- Anchors a thin stay that helps to hold up a drone's spray lance.
- Datum: flat nose face of the body, on its midplane, level with two M3 threads at ±15 mm.
- The stay's eye is 6 mm wide and 9 mm across, on an M3 bolt. The bolt's axis runs across the aircraft, 11 mm ahead of the nose and 2 mm below the datum.
- The stay leads forward. It swings from about 13° above level to 45° below as the lance is reset.
- Pull: 50 N in flight at the steepest setting, 150 N in a hard landing.
- A 4 mm cable runs down the nose, 14 mm to one side.
- Wet with spray.
- 60 needed each year.

The load is small and the shape is a fork on a plate, so it is sintered in PA12 in one piece.

The plate is 44 × 20 × 5 mm and takes both M3 screws. From it stands a 14 mm wide fork with a 6.5 mm slot, which leaves two 3.75 mm cheeks. The fork's half width of 7 mm clears the cable.

The slot runs back to the plate's front face, 1.5 mm behind the eye, and is open above, ahead and below, so the stay can swing through its whole range.

At 150 N the bolt bears on the cheeks with 150 / (3 × 7.5) = 7 MPa. Pulled 45° down, the fork bends by 106 N × 6 mm at the plate, about 2.2 MPa, and the forward pull adds 0.9 MPa. It gets deeper toward the plate, where that bending is greatest.

The model, in CadQuery:

```python
"""Stay bracket, in the aircraft's coordinates: forward is -x, up is +z, and the brief's datum lies at (-141, 0, 273)."""

import cadquery as cq

SIDES = (1, -1)
PLAY = 0.25
M3_CLEAR = 3.4
NOSE_X = -141
NOSE_MOUNT_Y, NOSE_MOUNT_Z = 15, 273
ANCHOR = (-152, 0, 271)
CLEVIS_W = 14
SWIVEL_W = 6

x, _, z = ANCHOR

plate = (
    cq.Workplane("YZ", origin=(NOSE_X, 0, NOSE_MOUNT_Z))
    .rect(44, 20)
    .extrude(-5)
    .edges("|X")
    .fillet(5)
    .faces(">X")
    .workplane(origin=(NOSE_X, 0, NOSE_MOUNT_Z))
    .pushPoints([(s * NOSE_MOUNT_Y, 0) for s in SIDES])
    .hole(M3_CLEAR)
)

clevis = (
    cq.Workplane("XZ")
    .polyline([(NOSE_X - 1, z - 7), (NOSE_X - 1, z + 10), (x - 5, z + 5), (x - 5, z - 5)])
    .close()
    .extrude(CLEVIS_W / 2, both=True)
    .edges("|Y and <X")
    .fillet(4)
)

slot = cq.Workplane("XY", origin=(x - 6, 0, z - 10)).box(
    NOSE_X - 5 - (x - 6), SWIVEL_W + 2 * PLAY, 22, centered=(False, True, False)
)
pin = cq.Workplane("XZ", origin=ANCHOR).circle((3 + PLAY) / 2).extrude(10, both=True)

result = plate.union(clevis).cut(slot).cut(pin)
```
